- Job: one half of a clamp that joins three pipes in the base of a small indoor tugger vehicle.
- Datum: the centre of the crossing, with all pipe axes in the plane z = 0.
- Through pipe: 28 mm outside, along y.
- Two branch pipes: 28 mm outside, along +x and -x. Their ends stand 33 mm from the datum.
- Mating half: lies below the plane and is tapped M6 at x = ±19.5 mm. This half takes the screws from above.
- Load: each branch end brings about 150 N square to that plane, shocks included.
- The clamp must grip pipes whose diameter varies a little with their coating.
- Mechanics undo it with a hex key. Dry factory air.
- 1,200 a year.

The half has to grip three pipes with only two screws, so it is one shell that wraps them all. It is 2.5 mm DC01, a steel that draws well. At 1,200 a year a laser-cut blank saves the blanking die; one draw gives the form, and powder coat protects it.

The shell is 128 mm long, so it holds 31 mm of each branch beyond the pipe's end. A band 32 mm wide holds the through pipe. Its edges stop 3 mm short of the middle plane. With a like gap on the other half, the screws have 6 mm to close, and they pinch the pipes before the edges meet.

Between through pipe and branch the shell drops to a flat neck, 12 mm above the plane, with 6.6 mm holes. The low screw heads sit there, below the 16.5 mm crown, where they don't catch on things.

The part in OpenSCAD (millimetres):

```openscad
// Cross joint cap.

$fn = 96;

PIPE = 28;
PIPE_R = PIPE / 2;
JOINT_T = 2.5;
JOINT_BAND = 32;
JOINT_LEG = 64;
JOINT_SLIT = 3;
JOINT_NECK = 9.5;  // the neck's height
JOINT_BOLT = 19.5;  // the screw
JOINT_SEAT = 33;  // the branch pipe's end
SIDES = [-1, 1];

hole = 6.6;

// What a joint's half wraps, grown by skin: the through pipe along y,
// branches along x with a flat neck for each screw.
module joint_form(skin, reach) {
    r = PIPE_R + skin;
    neck = JOINT_NECK + skin;
    ramp = JOINT_SEAT - (PIPE_R - JOINT_NECK) - skin * tan(22.5);

    rotate([90, 0, 0])
        cylinder(r = r, h = 2 * reach, center = true);

    intersection() {
        rotate([0, 90, 0])
            cylinder(r = r, h = 2 * reach, center = true);
        rotate([90, 0, 0])
            linear_extrude(4 * r, center = true)
                polygon([
                    [-reach - 1, -r - 1],
                    [reach + 1, -r - 1],
                    [reach + 1, neck + 10],
                    [ramp + 10, neck + 10],
                    [ramp, neck],
                    [-ramp, neck],
                    [-ramp - 10, neck + 10],
                    [-reach - 1, neck + 10]
                ]);
    }
}

module half() {
    difference() {
        intersection() {
            joint_form(JOINT_T, JOINT_LEG + 5);
            translate([-JOINT_LEG, -JOINT_BAND / 2, JOINT_SLIT])
                cube([2 * JOINT_LEG, JOINT_BAND, PIPE]);
        }
        joint_form(0, JOINT_LEG + 10);
        for (s = SIDES)
            translate([s * JOINT_BOLT, 0, 0])
                cylinder(d = hole, h = PIPE);
    }
}

half();
```
